Design the open buffer trough that sits behind the top of a 220 mm wide electrophoresis column and holds its upper electrode, a wire on a bar 140 mm long. Measured down from the column's top and back from its rear panel: the panel's 170 mm wide opening has its sill at 32 mm, buffer stands at 18 mm, and side clamps begin at 41 mm. A brass terminal with an M4 stud 10 mm long points rearward, 93 mm right of centre, 26 mm down, seated 16 mm behind the panel; it must stay dry at 3 kV, and a socket block 19 mm wide and 35 mm tall slides over it from the rear. A sliding lid has hooks 2.9 mm thick that reach 2.7 mm into the trough's sides, their tops 3.3 mm down. Yearly need: 200.

Wet and dry must sit side by side in one part, so I mill it from a single piece of clear cast acrylic, 220 x 55 x 40, with no joint between them.

The basin is 156 wide, 47 deep from front to back and open to the panel. Its 8 mm floor lies level with the sill. To its right, behind a 5 mm partition, a bay 20 wide and 35.5 deep opens rearward for the socket block. The terminal's hole is drilled 12.5 into the 16 mm in front of the bay and tapped for 10. Being blind, it lets no buffer reach the brass. The electrode wire crosses the partition in a slit 1.5 wide and 3 deep, whose bottom is 15 mm above the buffer.

Grooves 3.5 high and 3 deep run along both sides for the lid's hooks, under a 3 mm lip. Inside corners have radii of 8 and 5.5 mm for the cutters.

The model, in CadQuery:

```python
"""Trough: x from the column's centre, y back from its rear panel, z up from the trough's underside, 40 mm below the column's top."""

import cadquery as cq

COLUMN_W = 220
GROOVE_W = 3.5
GROOVE_DEPTH = 3
LIP_T = 3
TROUGH_D, TROUGH_H, TROUGH_WALL, BASIN_R = 55, 40, 8, 8
LAND_W, PARTITION, BAY_W, BAY_R, BAY_END, BAY_DEPTH, PIN_DROP = 32, 5, 20, 5.5, 16, 35.5, 26
STUD_D = 4
STUD_DRILL, DRILLED, TAPPED = 3.3, 12.5, 10
WASHER_T = 0.8
BAY_INSET = LAND_W - PARTITION - BAY_W / 2
CATHODE_X = COLUMN_W / 2 - BAY_INSET
WIRE_D = 0.3
SLIT_W = 1.5
SLIT_DEPTH = 3
WIRE_Y = WASHER_T + WIRE_D / 2


def slab(width, height, thickness):
    """A plain rectangular panel, its lower edge on the x axis."""
    return cq.Workplane("XY").box(width, height, thickness, centered=(True, False, False))


def terminal_bay():
    """What a terminal takes out of its block, from the top at z = 0: the bay, open to the rear, a tapped hole, a slit for the wire."""
    bay = (
        slab(BAY_W, TROUGH_D - BAY_END + 2 * BAY_R, BAY_DEPTH)
        .edges("|Z")
        .fillet(BAY_R)
        .translate((0, 0, -BAY_DEPTH))
    )
    pin = cq.Workplane("XZ", origin=(0, 0, -PIN_DROP))
    tapped = pin.circle(STUD_D / 2).extrude(TAPPED)
    drilled = pin.circle(STUD_DRILL / 2).extrude(DRILLED)
    slit_l = BAY_W / 2 + PARTITION
    slit = cq.Workplane("XY").box(slit_l, SLIT_W, SLIT_DEPTH).translate((-slit_l / 2, WIRE_Y, -SLIT_DEPTH / 2))
    return bay.union(tapped).union(drilled).union(slit)


BASIN_W = COLUMN_W - 2 * LAND_W


def trough_basin():
    return (
        slab(BASIN_W, 2 * TROUGH_D - TROUGH_WALL, TROUGH_H)
        .edges("|Z")
        .fillet(BASIN_R)
        .translate((0, -TROUGH_D, TROUGH_WALL))
    )


grooves = (  # for the lid's rails
    cq.Workplane("XY", origin=(0, TROUGH_D / 2, TROUGH_H - LIP_T))
    .pushPoints([(-COLUMN_W / 2, 0), (COLUMN_W / 2, 0)])
    .rect(2 * GROOVE_DEPTH, TROUGH_D)
    .extrude(-GROOVE_W)
)

result = (
    slab(COLUMN_W, TROUGH_D, TROUGH_H)
    .cut(trough_basin())
    .cut(terminal_bay().translate((CATHODE_X, BAY_END, TROUGH_H)))
    .cut(grooves)
)
```
